A robot's tray stands on a 22 mm aluminium tube that leans 5° forward. Design the piece that holds the tube's lower end on the 2.5 mm steel chassis plate. Datum: where the tube's axis meets the plate's top; y points to the rear. The tube ends 4 mm above the plate. It has a 3.3 mm hole in its left side, 23 mm up from that end, for a 4.2 mm tapping screw. The plate has M4 threads at (±20, 2) and (0, 20), and a 17.5 mm hole under the tube. A cable whose plug needs a 12 mm hole comes down the tube and through the plate, and must not touch its edge. A sensor tab stands 20 mm ahead of the datum. A sideways pull of 26 N, 470 mm up the tube, is the most before the robot tips. At that height a handlebar crosses the tube, and the robot's two fixed arms hold its ends. The tray encloses tube and handlebar there, and just fits between the hands. Volume: 1,500 a year.

The tube leans and the plate is level, so the piece must turn one into the other; moulding does this without machining an angle. The pull gives 26 × 0.47 = 12 N m if the socket takes it alone. I use PA6-GF30 for its stiffness.

The mould opens along the tube, with the parting on the slanted sole. The bore is 22.2 mm at its floor and opens by 0.5° a side over 33 mm, so the 22 mm tube has 0.1 mm of play a side at the bottom and 0.4 mm at the mouth. Alone it could rock by 0.5 mm in 33, which is 7 mm at the handlebar; there the handlebar holds it fore and aft, and the tray between the hands holds it sideways, so the socket needs no tighter fit. 

The flange, 54 × 33 mm and 4 thick, reaches back to the third screw, since the tab leaves no room in front. A side screw takes 12 N m / 40 mm = 300 N, 6 mm from the socket's wall; over 20 mm of width that is 34 MPa. A slide cores the cross hole, and a flat on that side seats the screw's head.

Below the sole a 16 mm spigot with a 13 mm bore lines the plate's edge and lets the plug through.

The model, in CadQuery:

```python
"""Post socket. The origin is the middle of the tube's lower end, 4 mm above the plate; z runs up the leaning tube and y to the rear."""

import math
import cadquery as cq

PIN_DRAFT = 0.6
PILOT_DRAFT = 0.5
ST42_CLEAR = 4.6
POST_D = 22
POST_LEAN = 5
SOCKET_FLOOR, SOCKET_DEEP, SOCKET_FLANGE, SOCKET_FLANGE_Y, SOCKET_SCREWS, SOCKET_PIN = 4, 33, (54, 33), 11, [(20, 2), (-20, 2), (0, 20)], 23
SOCKET_SPIGOT = (16, 13, 9)
X = cq.Vector(1, 0, 0)
Z = cq.Vector(0, 0, 1)


def tan(angle):
    return math.tan(math.radians(angle))


def sin(angle):
    return math.sin(math.radians(angle))


def cos(angle):
    return math.cos(math.radians(angle))


def behind(plane, offset=0, size=700):
    """All that lies behind a plane."""
    return cq.Workplane(plane).workplane(offset=offset).rect(2 * size, 2 * size).extrude(-size)


def rod(at, way, d, length, draft=0.0):
    at = cq.Vector(at)
    if draft:
        return cq.Workplane(obj=cq.Solid.makeCone(d / 2, d / 2 + length * tan(draft), length, at, way))
    return cq.Workplane(obj=cq.Solid.makeCylinder(d / 2, length, at, way))


SOCKET_SOLE = cq.Plane(
    origin=(0, 0, -SOCKET_FLOOR / cos(POST_LEAN)),
    xDir=(1, 0, 0),
    normal=(0, sin(POST_LEAN), cos(POST_LEAN)),
)  # the chassis, seen from the post

flange = (
    cq.Workplane("XY", origin=(0, SOCKET_FLANGE_Y, -10))
    .placeSketch(cq.Sketch().rect(*SOCKET_FLANGE).vertices().fillet(5))
    .extrude(20, taper=1)
    .intersect(behind(SOCKET_SOLE, SOCKET_FLOOR))
)

# a flat for the cross screw
flat_length = SOCKET_DEEP + 9
flat_grow = 2 * flat_length * tan(PIN_DRAFT)
flat = (
    cq.Workplane("XY", origin=(POST_D / 2 + 1.7, 0, -10))
    .rect(3 + flat_grow, 9 + flat_grow)
    .extrude(flat_length, taper=PIN_DRAFT)
)

socket = (
    flange
    .union(rod((0, 0, SOCKET_DEEP), -Z, POST_D + 5.5, SOCKET_DEEP + 10, PIN_DRAFT))
    .union(flat)
    .cut(behind(SOCKET_SOLE))
    .union(rod((0, 0, -SOCKET_SPIGOT[2]), Z, SOCKET_SPIGOT[0], SOCKET_SPIGOT[2] - 1, 1))
    .cut(rod((0, 0, 0), Z, POST_D + 0.2, SOCKET_DEEP, PILOT_DRAFT))
    .cut(rod((0, 0, -SOCKET_SPIGOT[2]), Z, SOCKET_SPIGOT[1], SOCKET_SPIGOT[2] + 1))
    .cut(rod((0, 0, SOCKET_DEEP - 0.5), Z, POST_D + 0.7, 0.6, 45))
)
for x, y in SOCKET_SCREWS:
    at = SOCKET_SOLE.toWorldCoords((x, y, SOCKET_FLOOR / 2))
    socket = socket.cut(rod(at - Z * 5, Z, 4.8, 10))
socket = socket.cut(rod((0, 0, SOCKET_PIN), X, ST42_CLEAR, POST_D))

result = socket
```
